In the first stage of a cart's reducer, a pinion on the motor's line drives a slower shaft. Design the wheel that sits on that shaft.

- Pinion: 19 teeth, module 1.25, helix 10°, pressure angle 20°, 1,500 rpm. Its teeth reach from −11 to +16 mm; places along the shafts count outboard from the case's joint.
- Shaft speed wanted: about 280 rpm. Centre distance: 76.2 mm.
- Shaft seat: 28.03 mm, with a key 8 × 7 × 22 mm set 4 mm deep. A shoulder stands at −10 mm, and a 32 mm sleeve presses from the other side.
- The same shaft carries a left-hand driving pinion, whose thrust should be opposed.
- Torque: 74 N m rated, 149 at starting, both directions.
- The case wall lies 71 mm from the axis.
- Oil bath, years of service. 60 a year.

The ratio asks for about 101 teeth. Since 101 and 19 share no factor, every tooth meets every other and wear spreads evenly. The tip circle is 130.7 mm, which clears the case by more than 5 mm.

At starting, the teeth carry 149/0.0641 = 2.3 kN over 24 mm of width. The contact stress is then about 190 × 2.46 × √(2,320/(24 × 24.1) × 1.19) = 1,000 MPa, which calls for hard flanks. I take 16MnCr5, hobbed and case-hardened 0.4 mm deep. The flanks are not ground afterwards; the bore is.

The gear is a plain disc from −10 to +14 mm, inside the pinion's width at both ends. It has the same hand as the driving pinion beside it, so their thrusts oppose each other.

Pressed on with 0.03 mm, it grips at about 105 MPa. The chamfers leave 22 mm of the bore's length and the keyway 80 mm of its round, so at a friction of 0.12 it holds 0.12 × 105 × 22 × 80 × 0.014 = 310 N m, twice the starting torque. The broached keyway is there for safety.

CAD program (CadQuery, mm):

```python
"""Lay gear."""

from math import acos, atan, atan2, cos, degrees, hypot, pi, radians, sin, sqrt, tan
import cadquery as cq

HELIX, PRESSURE, BACKLASH = 10, 20, 0.2
module, count, hand, low, high = 1.25, 101, -1, -10, 14  # module, teeth, hand, from z, to z
PITCH_R = module * count / 2 / cos(radians(HELIX))


def polar(radius, angle, centre=(0, 0)):
    return centre[0] + radius * cos(radians(angle)), centre[1] + radius * sin(radians(angle))


LAY_SEAT_D = 28
KEY_WIDTH, KEY_HEIGHT, KEY_DEPTH = 8, 7, 4  # DIN 6885 A: width, height, depth in the shaft
KEY_GAP = 0.3  # over a key's back
edge = 1.0  # chamfer at the ends of the bore


def twist():
    """Degrees that a gear's teeth turn in a millimetre of its width."""
    return hand * degrees(tan(radians(HELIX)) / PITCH_R)


def teeth():
    """A helical involute gear with a gap on +x at its lower face. The flanks are hobbed and hardened but not ground"""
    slant = atan(tan(radians(PRESSURE)) / cos(radians(HELIX)))
    gap, corner = pi * PITCH_R / count / 2 + BACKLASH / 2, 0.25 * module
    land = gap - 1.25 * module * tan(slant) - corner * tan(pi / 4 - slant / 2)
    flank = []  # radius, angle from the middle of the gap: the hob's rounded corner, then the involute
    for lean in (0, 0.3, 0.6, 0.85, 1.05, pi / 2 - slant):
        roll = module * tan(lean)
        x, y = PITCH_R - module - corner * cos(lean), roll + corner * sin(lean)
        flank.append((hypot(x, y), degrees((land - roll) / PITCH_R + atan2(y, x))))
    base, first = PITCH_R * cos(slant), flank[-1][0]
    for k in range(1, 7):
        radius = first + (PITCH_R + module - first) * k / 6
        flank.append((radius, degrees(gap / PITCH_R - tan(slant) + slant + sqrt((radius / base) ** 2 - 1) - acos(base / radius))))

    step = 360 / count
    profile = cq.Workplane("XY", origin=(0, 0, low)).moveTo(*polar(flank[0][0], -flank[0][1]))
    for at in (k * step for k in range(count)):
        rising = [polar(r, at + a) for r, a in flank]
        falling = [polar(r, at + step - a) for r, a in reversed(flank)]
        profile = (
            profile.threePointArc(polar(flank[0][0], at), rising[0])
            .spline(rising[1:], includeCurrent=True)
            .threePointArc(polar(flank[-1][0], at + step / 2), falling[0])
            .spline(falling[1:], includeCurrent=True)
        )
    return profile.close().twistExtrude(high - low, twist() * (high - low))


seat_r = LAY_SEAT_D / 2
bore = (
    cq.Workplane("XZ")
    .polyline([
        (0, low), (seat_r + edge, low), (seat_r, low + edge),
        (seat_r, high - edge), (seat_r + edge, high), (0, high),
    ])
    .close()
    .revolve(360, (0, 0), (0, 1))
)

# the hub's keyway on its +x side
keyway_top = seat_r - KEY_DEPTH + KEY_HEIGHT + KEY_GAP
keyway = cq.Workplane("XY").box(keyway_top, KEY_WIDTH, 2 * (high - low), centered=(False, True, True))

result = teeth().cut(bore).cut(keyway)
```
